Two air bellows meet end to end over a finger, and a two-part mount holds their necks to the glove; this is its lower part. At a digit's root, an air fitting takes the place of one bellows. Take the cloth's outer face as zero and the mount's middle as centre. The bellows' axis lies 12 mm up, where the upper part meets this one, and their folds begin 8 mm to each side. Each neck is 13.2 mm outside, on a stiff 12.44 mm insert, with a 14.6 mm bead from 1.2 to 3.2 mm in from the folds. The upper part brings two 1.7 mm thread-forming screws, 18 mm apart across the finger, which reach 5 mm below the joint, and four 1.8 mm pegs on an 11.7 x 17.7 mm grid, 1.2 mm long. From below come four 2.5 mm studs on a 6 x 8 mm grid, 6 mm along the finger, whose heads will be 3.8 mm wide and 1.5 mm high. A bellows pushes with up to 26 N. Yearly need: 280,000.

The joint lies on the bellows' axis, so this half can be an open box that the necks are laid into from above. It is 16 mm long, to reach the folds on both sides, 22 mm wide and 12 mm high. It is injection-moulded in ABS, with 1.1 mm walls and 1° draft.

Each end wall has a half-round seat of 13.16 mm. With the insert inside, that squeezes the 0.4 mm neck by about a tenth. The bead, 14.6 mm across, can't pass the seat, so the wall holds the neck when vacuum pulls on it.

The screws enter two 4 mm bosses joined to the side walls. The pilot is 1.3 mm over 7 mm; below that the hole widens, which leaves the long core pin a stouter shank. The floor has four 2.6 mm holes for the studs, and the stud heads stay well below the necks. The pocket's corners, with 0.15 mm of play, locate the pegs.

The part in build123d (millimetres):

```python
"""Mount base. The lower half of a mount, staked to the cloth by a stud plate."""

from build123d import *

MOUNT_W = 22
MOUNT_L = 16
AXIS_H = 12
WALL, DRAFT, CORNER_R = 1.1, 1, 0.8
SCREW_Y = 9
SCREW_D = 1.7
PILOT_D = 1.3
PILOT_L = 7
BOSS_D = 4
INSIDE_R = 0.5
PEG_D = 1.8
STUD_D = 2.5
STUD_PITCH = (6, 8)
STUD_PLAY = 0.1
ROOT_D = 13.2
NECK_D = ROOT_D
SEAT_D = NECK_D - 0.04  # the end walls squeeze the neck onto its insert by a tenth of the neck's thickness
STUDS = GridLocations(*STUD_PITCH, 2, 2).local_locations


def drafted(length, width, z, amount, radius=CORNER_R):
    """A block that narrows from the level z."""
    with BuildPart() as block:
        with BuildSketch(Plane.XY.offset(z)):
            RectangleRounded(length, width, radius)
        extrude(amount=amount, taper=DRAFT)
    return block.part


def axial(d, x0, x1, z=0):
    return Solid.make_cylinder(d / 2, x1 - x0, Plane((x0, 0, z), z_dir=(1, 0, 0)))


def seat(closed):
    """Where the bellows' necks pass the end walls."""
    return axial(SEAT_D, -30, 0 if closed else 30, AXIS_H)


def base_pocket(length):
    block = drafted(length - 2 * WALL, MOUNT_W - 2 * WALL, AXIS_H, WALL - AXIS_H, PEG_D / 2)
    with BuildPart() as pocket:
        add(block)
        with Locations((0, 0, AXIS_H)), PolarLocations(SCREW_Y, 2, 90):
            Cone(BOSS_D / 2 + 0.1, BOSS_D / 2 - 0.1, AXIS_H, align=(Align.CENTER, Align.CENTER, Align.MAX), mode=Mode.SUBTRACT)
        fillet(pocket.edges().group_by(Axis.Z)[0], INSIDE_R)
    return pocket.part


length = MOUNT_L
closed = False

block, pocket = drafted(length, MOUNT_W, AXIS_H, -AXIS_H), base_pocket(length)
with BuildPart() as base:
    add(block)
    add([pocket, seat(closed)], mode=Mode.SUBTRACT)
    with Locations((0, SCREW_Y, AXIS_H), (0, -SCREW_Y, AXIS_H)):
        Hole(PILOT_D / 2)
        with Locations((0, 0, -PILOT_L)):  # the tapered shank of its core pin
            Cone(SCREW_D / 2, SCREW_D / 2 - 0.1, AXIS_H - PILOT_L, align=(Align.CENTER, Align.CENTER, Align.MAX), mode=Mode.SUBTRACT)
    with Locations((0, 0, WALL)), Locations(STUDS):
        Hole((STUD_D + STUD_PLAY) / 2)

result = base.part
```
